- Holds a zeroing gauge at a robot's shoulder, its axis parallel to the shoulder axis and pointing toward the link.
- Sits on a flat steel strip, 40 mm wide. Datum: the strip's top face and its edge away from the link.
- Two M6 screws come through the strip's holes, 12 mm from that edge and 24 apart along the strip. They must be reached with a straight key from above.
- Gauge: fits a plain 16 mm hole in a wall of up to 5 mm. Its axis lies 35 mm above the strip, midway between the screws.
- The link's inner side passes 72 mm beyond the strip's other edge.
- The gauge is fitted by hand, only for zeroing.
- Yearly need: 5.

A gauge axis 35 mm above a flat seat calls for an angle. One fold in 4 mm S235 makes it, laser-cut first so that all holes are placed in the flat.

The foot is 40 mm deep, the full width of the strip, and 50 long. The upright stands on the link side and is 58 mm high, which leaves 15 mm of metal above the gauge's hole. The inside radius equals the thickness, and the hole's edge stays 19 mm above the bend.

The screw holes are 6.6 mm and sit toward the free edge. That leaves 19 mm between an M6 head and the upright, so a key goes straight down. The piece is tumbled and zinc plated, since hands touch it at every zeroing.

The part in build123d (millimetres):

```python
"""Gauge tab."""

import math
from collections import namedtuple
from itertools import accumulate
from build123d import *

X = Vector(1, 0, 0)
Z = Vector(0, 0, 1)
CUT = Mode.SUBTRACT
PITCH = {3: 0.5, 4: 0.7, 5: 0.8, 6: 1, 8: 1.25, 10: 1.5, 12: 1.75, 16: 2, 20: 2.5, 24: 3}
CLEAR = {3: 3.4, 4: 4.5, 5: 5.5, 6: 6.6, 8: 9, 10: 11, 12: 13.5, 16: 17.5, 20: 22, 24: 25}
RIVET_NUT = {4: (6, 8), 6: (9, 11)}  # hole, and length when set


def revolved(points, plane=Plane.XY):
    """A closed profile of (radius, height), turned about the plane's normal."""
    with BuildPart(mode=Mode.PRIVATE) as piece:
        with BuildSketch(Plane.XZ):
            with BuildLine():
                Polyline(*points, close=True)
            make_face()
        revolve(axis=Axis.Z)
    return piece.part.moved(plane.location)


def outline(points):
    """A polygon of (x, y) or (x, y, corner radius)."""
    with BuildSketch(mode=Mode.PRIVATE) as sketch:
        with BuildLine():
            Polyline(*[p[:2] for p in points], close=True)
        make_face()
        for x, y, r in (p for p in points if len(p) > 2):
            fillet(sketch.vertices().sort_by_distance((x, y, 0))[0], r)
    shape = sketch.sketch.face()
    return shape if shape.normal_at().Z > 0 else -shape


class Holes(namedtuple("Holes", "name plane spots d depth kind fine", defaults=["drill", 0])):
    """Holes from plane into the metal: "drill", "ream", "tap" (depth of thread, and its pitch if fine) or "sink" (flat floor)."""

    def pitch(self):
        return self.fine or PITCH[self.d]

    def drill(self):
        """Diameter and depth of the drill."""
        if self.kind == "tap":
            return round(self.d - self.pitch() + 0.01, 1), self.depth + 3 * self.pitch()
        return (round(self.d - 0.2, 1) if self.d < 13 else self.d - 0.5, self.depth) if self.kind == "ream" else (self.d, self.depth)

    def solids(self):
        d, deep = self.drill()
        point = 0 if self.kind == "sink" else d / 2 / math.tan(math.radians(59))
        pilot = [(d / 2, z) for z in sorted({-self.depth, -deep}, reverse=True)] if d < self.d else []
        tool = revolved([(0, 0), (self.d / 2, 0), (self.d / 2, -self.depth), *pilot, (0, -deep - point)])
        return [tool.moved(place) for place in self.places()]

    def places(self, lift=0):
        return [self.plane.location * Pos(*spot, lift) for spot in self.spots]

    def tapped(self, d, grip, depth):
        """The threads under these clearance holes, in the piece that lies grip further in."""
        return Holes(self.name, self.plane.offset(-grip), self.spots, d, depth, "tap")

    def for_nuts(self, d, grip, wall):
        """The holes for rivet nuts under these clearance holes, in the thin wall that lies grip further in."""
        return Holes(self.name, self.plane.offset(-grip), self.spots, RIVET_NUT[d][0], wall + 1)

    def seen_from(self, place):
        """The same holes in the coordinates of a piece that holds this one at place."""
        return self._replace(plane=Plane(place * self.plane.location))


class Sheet(namedtuple("Sheet", "shape t holes bends", defaults=[(), ()])):
    """Sheet metal in the flat: outline, thickness, cut-outs ((x, y, d) or outlines), and bends (from, to, angle, radius), the outermost first, each with its flange on the left."""

    def flat(self):
        with BuildSketch(mode=Mode.PRIVATE) as sketch:
            add(self.shape)
            for hole in self.holes:
                add(hole if isinstance(hole, Face) else Face(Wire.make_circle(hole[2] / 2, Plane((*hole[:2], 0)))), mode=CUT)
        return sketch.sketch.face()

    def solid(self):
        rest, folded, far = self.flat(), [], 5000
        for start, end, angle, radius in self.bends:
            start, along = Vector(start), (Vector(end) - Vector(start)).normalized()
            across, half = Z.cross(along), bend_allowance(angle, radius, self.t) / 2
            line = Plane(start, x_dir=along, z_dir=Z).location
            zone, flange, rest = (rest & outline([(-far, a), (far, a), (far, b), (-far, b)]).moved(line) for a, b in ((-half, half), (half, far), (-far, -half)))
            axis = Axis(start - across * half + Z * (self.t + radius if angle > 0 else -radius), along if angle > 0 else -along)
            fold = lambda solid: solid.translate(across * (-2 * half)).rotate(axis, abs(angle))
            folded = [(at, fold(solid) if (at - start).dot(across) > half and abs(way.dot(along)) > 0.9 else solid, way) for at, solid, way in folded]
            folded += [(start, fold(Solid.extrude(f, Z * self.t)), along) for f in flange.faces()]
            for f in zone.faces():
                span = [(Vector(v) - start).dot(along) for v in f.vertices()]
                a, b = (start - across * half + along * s for s in (min(span), max(span)))
                folded.append((start, Solid.revolve(Face(Wire.make_polygon([a, b, b + Z * self.t, a + Z * self.t])), abs(angle), axis), along))
            rest = rest.faces()[0]
        with BuildPart(mode=Mode.PRIVATE) as piece:
            extrude(rest, self.t, dir=Z)
            if folded:
                add([solid for _, solid, _ in folded])
        return piece.part


def k_factor(radius, t):
    return 0.38 if radius <= t else 0.43 if radius <= 3 * t else 0.5


def bend_allowance(angle, radius, t):
    return math.radians(abs(angle)) * (radius + k_factor(radius, t) * t)


def strip(t, width, radius, legs, angles, base=0):
    """A strip folded across: legs are measured on its underside from corner to corner, and leg number base lies flat from x = 0. Gives the sheet and where each leg's first corner falls in the flat."""
    back = [(radius + t * (a > 0)) * math.tan(math.radians(abs(a)) / 2) for a in angles]
    starts = [0, *accumulate(leg - 2 * b + bend_allowance(a, radius, t) for leg, a, b in zip(legs, angles, back))]
    starts = [s - starts[base] for s in starts]
    lines = [s + leg - b + bend_allowance(a, radius, t) / 2 for s, leg, a, b in zip(starts, legs, angles, back)]
    bends = [((x, -width / 2), (x, width / 2), a, radius) for x, a in zip(lines[:base], angles)] + [((x, width / 2), (x, -width / 2), a, radius) for x, a in list(zip(lines, angles))[base:][::-1]]
    ends = (starts[0], starts[-1] + legs[-1])
    return Sheet(outline([(ends[0], -width / 2), (ends[1], -width / 2), (ends[1], width / 2), (ends[0], width / 2)]), t, (), bends), starts


GAUGE_STRIP, GAUGE_TAB, TAB_T = (225, 40, 5), 50, 4
TAB_SCREWS = Holes("bracket screws", Plane.XY.offset(GAUGE_STRIP[2] + TAB_T), [(-12, 8), (12, 8)], CLEAR[6], GAUGE_STRIP[2] + TAB_T + 1)


def gauge_tab():
    """Takes the shoulder's zeroing gauge, which points at the link's inner side."""
    sheet, starts = strip(TAB_T, GAUGE_TAB, TAB_T, [GAUGE_STRIP[1], GAUGE_TAB + 8], [90])
    return sheet._replace(holes=[*((GAUGE_STRIP[1] / 2 - y, x, CLEAR[6]) for x, y in TAB_SCREWS.spots), (starts[1] + GAUGE_TAB / 2 + 10, 0, 16)])


def along(start, way, side=X):
    """A tube's place: from start along way, its own x toward side."""
    return Plane(start, x_dir=side, z_dir=way).location


result = gauge_tab().solid()
```
